Two joints of our robot arm use the same gear train, and this is the large gear of its fastest stage. We need 3,000 a year.

It meshes with a pinion pressed into the motor's shaft: module 1.25, 12 teeth, 20°, profile shift +0.5, hardened and crowned. The shafts are 61.875 mm apart and the ratio must be 7.25. The motor gives 12 N m steadily and 36 N m at peak, in both directions, at up to 4,000 rpm, in oil.

The gear sits on a shaft of 30.06 mm, against a shoulder. From that shoulder, the pinion's teeth run from −1 to 21 mm, and an 8 mm wide key is centred at 10 mm. Another gear turns 3 mm behind the shoulder. Backlash at the joint matters, so the gear mustn't creep or rock on its shaft.

The ratio gives 12 × 7.25 = 87 teeth. With a shift of −0.5 against the pinion's +0.5, the centre distance stays at 1.25 × 99 / 2 = 61.875 mm.

The face is 20 mm wide, so the pinion overlaps it by 1 mm at each end. The tooth force is 12 / 0.0075 = 1,600 N, and the flank pressure about 474 × √(1,600 / (20 × 15) × 8.25 / 7.25) = 1,170 MPa. Soft steel won't last at that, so it is 16MnCr5: turned, hobbed, case-hardened, then ground on bore and teeth.

The bore is 30 mm, so the gear shrinks on 0.06 mm tight. That grips with about 190 MPa and holds some 600 N m, before the keyway's small loss, against 36 × 7.25 = 261 N m at peak. The key is only a backup. The disc stays solid: at 110 mm across, a dished web would save little and would weaken the grip. Chamfers of 0.8 mm lead it onto the shaft.

The model, in CadQuery:

```python
"""First wheel."""

import math
import cadquery as cq

FIRST_WHEEL = (1.25, 87, -0.5)  # module, teeth, shift
THINNING = 0.025  # the thinning of two gears is their backlash
FIRST_WHEEL_Z = (30, 50)
FIRST_SEAT = 30
KEYWAY = (8, 3.3)
FIRST_WIDTH = FIRST_WHEEL_Z[1] - FIRST_WHEEL_Z[0]


def polar(radius, angle):
    return (radius * math.cos(math.radians(angle)), radius * math.sin(math.radians(angle)))


def involute(angle):
    return math.tan(angle) - angle


def teeth(gear):
    """An involute spur gear of 20 degrees, with a tooth on +x."""
    module, count, shift = gear
    pressure = math.radians(20)
    pitch_r, tip = module * count / 2, module * (count / 2 + 1 + shift)
    base, root = pitch_r * math.cos(pressure), tip - 2.25 * module
    middle = (root + tip) / 2
    thick = module * (math.pi / 2 + 2 * shift * math.tan(pressure)) - THINNING
    step = 360 / count

    def half(r):
        return math.degrees(thick / 2 / pitch_r + involute(pressure) - involute(math.acos(base / r)))

    profile = cq.Workplane("XY").moveTo(*polar(root, -half(root)))
    for k in range(count):
        at = lambda r, s: polar(r, k * step + s * half(r))
        if k:
            profile = profile.lineTo(*at(root, -1))
        profile = (
            profile.threePointArc(at(middle, -1), at(tip, -1))
            .lineTo(*at(tip, 1))
            .threePointArc(at(middle, 1), at(root, 1))
        )
    return profile.close()


def keyed_wheel(gear, bore, width, key=KEYWAY):
    key_width, depth = key
    hole = (
        cq.Workplane("XZ")
        .polyline([
            (0, 0),
            (bore / 2 + 0.8, 0),
            (bore / 2, 0.8),
            (bore / 2, width - 0.8),
            (bore / 2 + 0.8, width),
            (0, width),
        ])
        .close()
        .revolve(360, (0, 0, 0), (0, 1, 0))
    )
    keyway = cq.Workplane("XY").box(bore / 2 + depth, key_width, width, centered=(False, True, False))
    return teeth(gear).extrude(width).cut(hole).cut(keyway)


result = keyed_wheel(FIRST_WHEEL, FIRST_SEAT, FIRST_WIDTH)
```
